A small wrist joint turns on a 3 × 8 × 4 mm ball bearing. An M3 screw passes through the bearing into a nut set in a 1.5 mm aluminium wall, and clamps with about 1,000 N. I need the piece between bearing and wall.

Measured from the bearing's face, the wall stands at 1.2 mm. The inner ring is 4.6 mm across; the shield and outer ring beyond it turn and mustn't be touched. The nut's hole in the wall is 4.2 mm and open on this side, so a piece no wider than the inner ring would sink into it. The joint swings ±90° and gets wiped with disinfectant. One per arm, ten arms a year.

One end must be small and the other wide, so this is a stepped ring, turned and parted off in one chucking.

The nose is 4.5 mm across and 0.3 mm high. It bears on the inner ring alone and keeps the rest 0.3 mm off the moving parts. The flange is 8 mm across and 0.9 mm thick, which makes up the 1.2 mm gap. It spans the nut's hole and rests on π/4 × (8² − 4.2²) = 36 mm² of wall. At 1,000 N that is 28 MPa, which the aluminium takes without denting.

The nose carries the same force on 8.4 mm², about 120 MPa, so the ring is steel; 303 turns cleanly and doesn't rust under disinfectant. The 3.1 mm bore centres it on the screw.

CAD program (FreeCAD, mm):

```python
"""Pivot spacer. z = 0 is the step between nose and flange: the bearing's face lies at z = -0.3, the wall at z = 0.9."""

import FreeCAD as App
import Part
from FreeCAD import Vector

SPACER_FLANGE, SPACER_NOSE = (8, 0.9), (4.5, 0.3)  # the flange spans the clinch nut's hole, the nose bears on the inner ring alone
SPACER_OUTSIDE = [(SPACER_NOSE[0], -SPACER_NOSE[1]), (SPACER_NOSE[0], 0), (SPACER_FLANGE[0], 0), SPACER_FLANGE]
SPACER_INSIDE = [(3.1, -SPACER_NOSE[1]), (3.1, SPACER_FLANGE[1])]


def section(outside, inside):
    """Half the section of a turned piece, on the XZ plane."""
    ring = list(outside) + list(reversed(inside)) + [outside[0]]
    return Part.Face(Part.makePolygon([Vector(d / 2, 0, z) for d, z in ring]))


spacer = section(SPACER_OUTSIDE, SPACER_INSIDE).revolve(Vector(0, 0, 0), Vector(0, 0, 1), 360)

result = spacer
Part.show(result)
```
